On top of each motor pod of a toy-class drone sits a silver cover that gives the pod the look of a brushless motor. It fits over a fixed tower 7.4 mm in diameter and 2.4 mm high, in the middle of a flat pod top 19.6 mm across; a 2 mm shaft spins up through the tower at up to 8,500 rpm, and the neck of the propeller hub, 6.2 mm in diameter, turns 4 mm above the pod top, as does the head of the screw in its side, which sweeps a circle 10 mm across. Five air slots in the pod top, centred 7.5 mm from the axis and 72° apart, each 3.4 mm long round the pod, must stay open. It carries no load beyond knocks, and 400,000 are needed a year.

The cap is for looks only, so it is a thin ABS moulding, sprayed silver with the glue seat masked.

A sleeve with 0.05 mm of clearance a side centres it on the tower and takes the glue. The top is 1 mm thick and ends 3.4 mm above the pod, which leaves 0.6 mm under the turning hub. Its 3.8 mm hole clears the 2 mm shaft by 0.9 mm all round.

Five windows, 4.2 mm wide, stand over the pod's 3.4 mm air slots and suggest the bell of a brushless motor. They run out through the skirt to its lower edge, so the mould forms them in its straight draw. The skirt that remains between them rests on the pod out to a radius of 9.75 mm, just inside its rim.

CAD program (OpenSCAD, mm):

```openscad
// Pod cap. A windowed dome that only looks like the bell of a brushless motor.
//
// z = 0 is the underside of the arm; the pod top, on which the cap rests, is at z = 13 (POD_H).

$fn = 96;

PLAY = 0.1;
POD_D = 20;
POD_H = 13;
TOWER_D = 7.4;
TOWER_TOP = 15.4;
CAP_TOP = 16.4;
CAP_WINDOWS = 5;
CAP_WINDOW_W = 4.2;
CAP_WINDOW_R = 6.5;

r = POD_D / 2 - 0.25;
seat = (TOWER_D + PLAY) / 2;

function unit(v) = v / norm(v);

// The arc of the given radius that rounds the corner at p, on the way from a to b.
function arc(a, p, b, radius, steps = 12) =
    let (
        u = unit(a - p),
        v = unit(b - p),
        half = acos(u * v) / 2,
        centre = p + unit(u + v) * radius / sin(half),
        first = p + u * radius / tan(half) - centre,
        last = p + v * radius / tan(half) - centre,
        start = atan2(first[1], first[0]),
        sweep = atan2(cross(first, last), first * last)
    )
    [for (i = [0:steps])
        let (t = start + sweep * i / steps)
        centre + radius * [cos(t), sin(t)]];

// The section (r, z) of the dome.
module section() {
    top = [1.9, CAP_TOP];
    crown = [5.4, CAP_TOP];
    shoulder = [r - 0.4, POD_H + 1.7];
    rim = [r, POD_H];

    polygon(concat(
        [[1.9, TOWER_TOP], top],
        arc(top, crown, shoulder, 2),
        arc(crown, shoulder, rim, 1),
        [
            rim,
            [r - 1.1, POD_H],
            [r - 1.3, POD_H + 0.9],
            [5.9, TOWER_TOP - 0.35],
            [5, TOWER_TOP - 0.35],
            [4.8, POD_H + 0.4],
            [seat, POD_H + 0.4],
            [seat, TOWER_TOP]
        ]
    ));
}

module window() {
    corner = 1.4;
    linear_extrude(height = 6)
        offset(r = corner)
            square([6 - 2 * corner, CAP_WINDOW_W - 2 * corner], center = true);
}

difference() {
    rotate_extrude() section();

    for (i = [0:CAP_WINDOWS - 1])
        rotate([0, 0, i * 360 / CAP_WINDOWS])
            translate([CAP_WINDOW_R + 3, 0, POD_H - 1])
                window();
}
```
